An air actuator sits on an open bracket above a ball valve. Design the link that carries its torque down to the valve stem, 800 a year.

Use the top of the stem as datum. The stem is 22 mm round, with two flats 16.9 mm apart that run 25 mm down from the top. The actuator's pinion ends 29.4 mm above the datum and has a 22 mm square socket, 24 mm deep, with 3.3 mm corner radii. Its sides are parallel to the stem's flats. Between them the link passes a 42 mm hole in the bracket, from 23 to 28 mm up. The gland plate lies 35.5 mm below the datum.

The actuator is lowered on last. The link centres the actuator on the stem, so keep play small. Design for 320 N m, which a jammed ball can meet. It stands outdoors and is hosed down.

The link's neighbours trap it, so it needs no screw. It rests on the stem's top, in a socket 24 mm deep, and its shoulder ends 1.4 mm below the pinion. 

The upper end is a 21.9 mm square, 22 mm long, of which 20.6 mm enters the pinion. Its corners are turned to 27 mm to clear the socket's 3.3 mm radii. The lower socket is 17 by 22.4 mm, with 4.2 mm corners for the cutter. Play across the flats is 0.1 mm at both ends, which centres the actuator within 0.1 mm that way. Along the stem's flats the socket leaves 0.4 mm of play, so there the actuator can sit 0.25 mm off centre. Tighten the bracket's feet only after a stroke each way: the quarter turn brings the flats round and centres the actuator within 0.1 mm in that direction too.

Counted as a 21.9 mm round bar, the square sees 16 × 320,000 / (π × 21.9³) = 155 MPa in shear. Annealed 316 would yield at about 120, so I chose 17-4PH, which also withstands the hosing. The 38 mm body leaves at least 6.5 mm round the socket and passes the bracket's hole with 2 mm to spare.

It is turned from bar, then milled.

CAD program (CadQuery, mm):

```python
"""Coupling. z = 0 is its lower end, 24 mm below the top of the stem."""

import cadquery as cq

STEM_R = 11
STEM_FLATS = 17
COUPLING_R, COUPLING_H, SOCKET_DEEP, SQUARE, SQUARE_R, SQUARE_H = 19, 52, 24, 22, 13.5, 22  # ISO 5211 square 22
STEM_SOCKET_R = 4.2
PLAY = 0.1


def flats(across, z, height):
    """What a mill takes away to leave two flats that face along Y."""
    return (
        cq.Workplane("XY", origin=(0, 0, z))
        .pushPoints([(0, across / 2 + 10), (0, -across / 2 - 10)])
        .rect(60, 20)
        .extrude(height)
    )


COUPLING_TOP, STEM_SOCKET_L = COUPLING_H + SQUARE_H, 2 * STEM_R + 0.4
COUPLING_OUTSIDE = [(COUPLING_R - 0.5, 0), (COUPLING_R, 0.5), (COUPLING_R, COUPLING_H - 0.5), (COUPLING_R - 0.5, COUPLING_H), (SQUARE_R, COUPLING_H),
                    (SQUARE_R, COUPLING_TOP - 1), (SQUARE_R - 1, COUPLING_TOP)]

square = flats(SQUARE - PLAY, COUPLING_H, SQUARE_H)
socket = (
    cq.Workplane("XY")
    .rect(STEM_SOCKET_L, STEM_FLATS)
    .extrude(SOCKET_DEEP)
    .edges("|Z")
    .fillet(STEM_SOCKET_R)
)
coupling = (
    cq.Workplane("XZ")
    .polyline([(0, 0), *COUPLING_OUTSIDE, (0, COUPLING_TOP)])
    .close()
    .revolve(360, (0, 0, 0), (0, 1, 0))
    .cut(square)
    .cut(square.rotate((0, 0, 0), (0, 0, 1), 90))
    .cut(socket)
)

result = coupling
```
